We need the carrier for a forearm-roll motor and its pinion shaft. Use x along the forearm and y up, from the elbow axis, and z across, from the robot's middle plane.

- Elbow housing: seat z = −96; bore Ø52 at (205, 145), open to z = −62; M6 screws at (152, 124), (164, 184), (226, 203), (236, 80); 6 mm diamond dowel at (228, 58), relieved toward the bore.
- Shaft on that bore's axis: two 15 × 42 × 13 bearings, outer faces at z = −106 and −63, and a 22 × 35 × 7 seal at z = −90 to −83. Thrust 1.9 kN, peak 4.5 kN.
- Motor, on the inner side: centre (181.8, 73.7), pilot Ø50, four M4 on Ø70 at 45°.
- Gear cover: face z = −106; M4 at (190, 228), (137, 184), (137, 58), (158, 31), (223, 34), (257, 67), (270, 202).
- Roll zero: a 3 mm dimple in the plate's front edge at y = 192, in line with the forearm's groove.

Oil lies in the bore and under the gear cover, and the two must stay apart; the motor's bay is dry. 3,000 a year.

The shaft and motor centres set the spur gears' mesh, so one piece holds both. It is a 10 mm plate with a bearing nose, gravity die-cast in A356 and milled from both sides. The nose and the plate's draw both suit a simple metal mould.

The nose is milled to 51.96 mm for the Ø52 bore. It leaves 5 mm of wall round the 42 mm bearing seats. Each bearing bears against a shoulder between them. The thrust reverses with the roll, so each must bear it. At the outer one, the narrower, the bearing's 1 mm corner and the seal seat's lead-in leave a ring between Ø40 and Ø36.2, on which 4.5 kN is about 20 MPa.

The shaft seal sits between the bearings, where it parts the two oils without adding length. A Ø50 bore through the plate locates the motor from inside. The motor's four screw holes run through to the spur gears' oil, so thread locker must seal them.

Four screws hold the case to the elbow. The nose locates it, and the dowel only sets its angle. The holes for these screws and the dowel let the spur gears' oil through to the seat, and the nose's play lets the bore's oil up to it, so flange sealant must close that joint. The seven cover screws follow the plate's rim.

The model, in CadQuery:

```python
"""J4 gear case."""

from math import cos, radians, sin, tan
import cadquery as cq

ELBOW_RISE = 175
LEAD_IN = 0.6
DRAFT = 1.5
PLAY = 0.04
CLEAR = {3: 3.4, 4: 4.5, 5: 5.5, 6: 6.6, 8: 9, 10: 11, 12: 13.5, 16: 18}
MARK = (3, 3)  # across, deep: this dimple lines up with the forearm's groove at the roll's zero
MOTOR_PILOT, MOTOR_CIRCLE, MOTOR_SCREW = 50, 70, 4
J4_OUTLINE = [(190, 228), (137, 184), (137, 58), (158, 31), (223, 34), (257, 67), (270, 202)]
J4_CORNER = 8
J4_SEAT = -96
J4_PLATE = 10
J4_CASE_SCREWS, J4_DOWEL = [(152, 124), (164, 184), (226, 203), (236, 80)], (228, 58)
J4_PINION_AT = 205
J4_OFFSET = 30
J4_MOTOR_SWING = -108
J4_MODULE, J4_WHEEL_TEETH, J4_PINION_TEETH = 1.25, 79, 41
J4_THRUST = (15, 42, 13)  # two, back to back, for the pinion's 1.9 kN of thrust (4.5 at the peak); a spacer and a shim set their preload
J4_NOSE = (52, 63)
J4_SHAFT_SEAL, J4_SHAFT_SEAL_AT = (22, 35, 7), 83  # between the pinion's bearings: it parts the ring gear's oil from that of the spur gears
ZERO_MARK = (277.2, ELBOW_RISE + 17, J4_SEAT - J4_PLATE / 2)
DOWEL = 6
POINT = tan(radians(20))  # a drill's point

J4_SHAFT = (J4_PINION_AT, ELBOW_RISE - J4_OFFSET)
centres = J4_MODULE * (J4_WHEEL_TEETH + J4_PINION_TEETH) / 2
J4_MOTOR = (
    J4_SHAFT[0] + centres * cos(radians(J4_MOTOR_SWING)),
    J4_SHAFT[1] + centres * sin(radians(J4_MOTOR_SWING)),
)
outer = J4_SEAT - J4_PLATE
nose_face = -J4_NOSE[1]


def outline(z):
    """The plate's rim at a height; its draft starts 2 mm below the cover face."""
    r = J4_CORNER + (z - outer + 2) * tan(radians(DRAFT))
    return cq.Workplane("XY", origin=(0, 0, z)).polyline(J4_OUTLINE).close().offset2D(r).val()


# plate and nose
case = (
    cq.Workplane("XY", origin=(0, 0, J4_SEAT))
    .add(cq.Solid.makeLoft([outline(outer), outline(J4_SEAT)], True))
    .pushPoints([J4_SHAFT])
    .circle((J4_NOSE[0] - PLAY) / 2)
    .extrude(nose_face - J4_SEAT)
    .faces(">Z")
    .edges()
    .chamfer(LEAD_IN)
)

# bearing seats, shaft seal seat and shaft way
bearing = J4_THRUST[1] / 2
seal = J4_SHAFT_SEAL[1] / 2
way = (J4_SHAFT_SEAL[1] - 3) / 2
seal_mouth = outer + J4_THRUST[2]
shaft_bore = (
    cq.Workplane("XZ", origin=(*J4_SHAFT, 0))
    .polyline([
        (0, outer),
        (bearing + LEAD_IN, outer),
        (bearing, outer + LEAD_IN),
        (bearing, seal_mouth),
        (seal + LEAD_IN, seal_mouth),
        (seal, seal_mouth + LEAD_IN),
        (seal, -J4_SHAFT_SEAL_AT),
        (way, -J4_SHAFT_SEAL_AT),
        (way, nose_face - J4_THRUST[2]),
        (bearing, nose_face - J4_THRUST[2]),
        (bearing, nose_face - LEAD_IN),
        (bearing + LEAD_IN, nose_face),
        (0, nose_face),
    ])
    .close()
    .revolve(360, (0, 0, 0), (0, 1, 0))
)
case = case.cut(shaft_bore)

# cover screws, case screws, dowel, motor pilot and motor screws
case = (
    case.copyWorkplane(cq.Workplane("XY", origin=(0, 0, J4_SEAT)))
    .pushPoints(J4_OUTLINE)
    .hole(4)
    .pushPoints(J4_CASE_SCREWS)
    .hole(CLEAR[6])
    .pushPoints([J4_DOWEL])
    .hole(DOWEL)
    .pushPoints([J4_MOTOR])
    .cskHole(MOTOR_PILOT, MOTOR_PILOT + 2 * LEAD_IN, 90)
    .pushPoints([
        (J4_MOTOR[0] + MOTOR_CIRCLE / 2 * cos(radians(a)), J4_MOTOR[1] + MOTOR_CIRCLE / 2 * sin(radians(a)))
        for a in (45, 135, 225, 315)
    ])
    .hole(MOTOR_SCREW)
)

# zero mark
r, deep = MARK[0] / 2, MARK[1]
zero_mark = (
    cq.Workplane("XY", origin=ZERO_MARK)
    .polyline([(1, 0), (1, r), (-deep, r), (-deep - r * POINT, 0)])
    .close()
    .revolve(360, (0, 0, 0), (1, 0, 0))
)

result = case.cut(zero_mark)
```
